Three gears in the side of a robot's wrist run in grease behind a flat steel cover, and this part seals the joint. Positions are from the upper gear's axis, down positive, on the centre line. The milled iron face is 112 mm wide and runs from -54 to 166, with corner radii of 24 mm at the top and 8 at the bottom. Gear rooms open into it: 84 mm across at 0, and 68 mm at 54 and 108. Six M6 screws pass at ±45 mm to the sides, at -34, 58 and 150. A 6 mm gauge pin passes at -48. Nothing inside comes nearer to the cover than 2 mm below the face. The grease isn't under pressure, and dust must stay out. 1,500 a year, plus spares.

Grease rules out natural rubber, so the sheet is NBR. A steel-rule die cuts outline, window and holes in one stroke, at a tool cost that 1,500 a year easily bears.

The sheet is 1 mm thick and is squeezed to 0.8, enough to take up small errors of two machined faces without bulging. The outline follows the iron face, so the joint is flush and holds no dust.

One window serves all three rooms: 68 mm wide, from -36 to 140, with 30 mm corners. It is as wide as the two smaller rooms. Over the large one the rubber overhangs by up to 8 mm, which does no harm, as nothing reaches that high. One plain opening leaves no thin webs that could slip into the gears.

The holes are 6.6 mm. The weakest place is at the gauge pin, where only about 3 mm of rubber lies on iron between hole and grease.

The part in CadQuery (millimetres):

```python
"""Gear cover gasket."""

import cadquery as cq

CLEAR = {4: 4.5, 6: 6.6, 8: 9, 10: 11, 12: 13.5, 16: 17.5, 20: 22}
TILT_BOTTOM = -168
CHEEK_HALF = 56
CHEEK_SCREWS = [(x, v) for x in (-45, 45) for v in (-34, 58, 150)]
J5_ZERO_R = 48
GASKET_T = 1
GASKET_WINDOW = [(-34, -36), (34, -36), (34, 140), (-34, 140)]

CHEEK_OUTLINE = [(-CHEEK_HALF, TILT_BOTTOM + 2), (CHEEK_HALF, TILT_BOTTOM + 2), (CHEEK_HALF, 54), (-CHEEK_HALF, 54)]
GEAR_COVER_OUTLINE, GEAR_COVER_HOLES = [(x, -z) for x, z in CHEEK_OUTLINE], CHEEK_SCREWS + [(0, -J5_ZERO_R)]

window = cq.Workplane("XY").polyline(GASKET_WINDOW).close().extrude(GASKET_T).edges("|Z").fillet(30)

gasket = (
    cq.Workplane("XY")
    .polyline(GEAR_COVER_OUTLINE)
    .close()
    .extrude(GASKET_T)
    .edges("|Z and >Y")
    .fillet(8)
    .edges("|Z and <Y")
    .fillet(24)
    .cut(window)
    .cut(cq.Workplane("XY").pushPoints(GEAR_COVER_HOLES).circle(CLEAR[6] / 2).extrude(GASKET_T))
)

result = gasket
```
